- Fastens a drone's camera unit, up to 300 g, under the hull. It is turned by hand, often with gloves, and stays on the camera unit when that comes off.
- Datum: the upper face of the camera unit's flange; heights run up.
- Flange: Ø38.6 mm, from 0 down to −2; its lower edge is bevelled, from Ø38 mm at −2 to the full diameter at −1.2, as a lead-in for a seal. Below it, a neck of Ø36.4 mm down to −4, over which the ring is fitted from below.
- Socket on the hull: male thread M40 × 1, 6.5 mm long, starting at 0.
- From +3 upward the ring turns inside a hole of Ø45.5 mm in the hull.
- The camera's arm sweeps below −4.5.
- Rotor vibration, 65 Hz in a hover, must not shake it loose. 
- Rain and dust. 250 a year.

The ring must pull the flange up against the socket, so it needs an inner lip below and a thread above. The lip is 2 mm thick with a 36.6 mm bore: it passes the neck and catches the flange.

Above the flange come 5 mm of M40 × 1 thread. A fine thread leaves a wall of 1.5 mm inside an outer diameter of 43 mm, which turns freely in the hull's hole. Overall the ring is 9 mm high, from −4 to +5.

Vibration could unwind it, so an O-ring, 38.5 × 1 mm, sits in a groove of Ø40.2 × 1.5 mm, just below the thread. Between groove and flange the gap is 0.8 mm, which squeezes the 1 mm cord by 20%. Its friction resists turning. The ring is smooth outside, so whether a gloved hand can still turn it has to be tested. The groove also gives the threading tool its run-out.

All of it is round and open from the top, so it is turned, bored and threaded from thick 6061 tube in one hold, then anodised with the thread masked.

The model, in FreeCAD:

```python
"""Lock ring. Heights count from the crossing of the camera unit's axes; the brief's 0 is BASE_SEAT_Z, at 57.5."""

import FreeCAD as App
import Part
from FreeCAD import Vector

RING_D, RING_Z, RING_H, RING_LIP, RING_BORE = 43, 53.5, 9, 2, 36.6
SOCKET_THREAD = 40
BASE_FLANGE_T = 2
RING_GROOVE_D = 40.2
RING_GROOVE_W = 1.5
BASE_SEAT_Z = RING_Z + RING_LIP + BASE_FLANGE_T


def rod(d, z0, z1):
    """A cylinder along z."""
    return Part.makeCylinder(d / 2, z1 - z0, Vector(0, 0, z0))


RING_CORE_D = SOCKET_THREAD - 1

ring = rod(RING_D, RING_Z, RING_Z + RING_H)
ring = ring.makeChamfer(0.4, [e for e in ring.Edges if abs(e.CenterOfMass.z - RING_Z) < 0.01])
ring = ring.cut(rod(RING_BORE, RING_Z, RING_Z + RING_LIP))
ring = ring.cut(rod(RING_CORE_D, RING_Z + RING_LIP, BASE_SEAT_Z))
ring = ring.cut(rod(RING_GROOVE_D, BASE_SEAT_Z - RING_GROOVE_W, BASE_SEAT_Z))
ring = ring.cut(rod(SOCKET_THREAD, BASE_SEAT_Z, RING_Z + RING_H))

result = ring.removeSplitter()
Part.show(result)
```
